We need the closed end wall of a small oil tank that also holds up a rider's saddle. The tank holds 7 litres of hydraulic oil and breathes freely, so there is no pressure beyond the oil's own depth.

Take x from the machine's slew axis and heights from the deck that the tank stands on. The tank's hood is a folded sheet 192 mm wide, with outer faces at x 125 and 370, its top at 185 and outside bends of radius 4.5. The floor, 2 mm thick, lies between the hood's ends, with its underside at 7. This wall closes one open side of both.

A saddle leg 80 mm wide is welded to its outside, centred on x 182, over the top 20 mm. It brings down half of a rider's drop, 800 N. The seams must be oil-tight. 40 a year.

The wall is a flat blank of 2 mm S235, laser-cut, as thick as the floor. The leg's load is small: 800 N over 80 x 2 mm is 5 MPa.

It lies over the edges of hood and floor, not between them, so every seam can be welded and inspected from outside. For that its outline follows the hood: 245 mm long, up to 185, with top corners of radius 4.5.

The lower edge stands at 5. That is 2 mm below the floor's underside, which gives the weld a ledge, and still 5 mm clear of the deck, so the tank rests on its hood and not on this edge.

There are no holes: the fittings sit elsewhere, and each hole would be one more seam to keep tight.

The part in FreeCAD (millimetres):

```python
"""Tank side, drawn lying flat: x from the slew axis, y the height above the deck, z the thickness."""

import FreeCAD as App
import Part
from FreeCAD import Vector

THIN = 2
THIN_R = 2.5
TANK_X = (125, 370)
TANK_H = 185
TANK_FLOOR = 7

wall = Part.makeBox(
    TANK_X[1] - TANK_X[0],
    TANK_H - (TANK_FLOOR - 2),
    THIN,
    Vector(TANK_X[0], TANK_FLOOR - 2, 0),
)
top_corners = [
    e for e in wall.Edges
    if abs(e.CenterOfMass.y - TANK_H) < 0.01 and abs(e.CenterOfMass.z - THIN / 2) < 0.01
    and abs(e.Length - THIN) < 0.01
]
wall = wall.makeFillet(THIN_R + THIN, top_corners)

result = wall
Part.show(result)
```
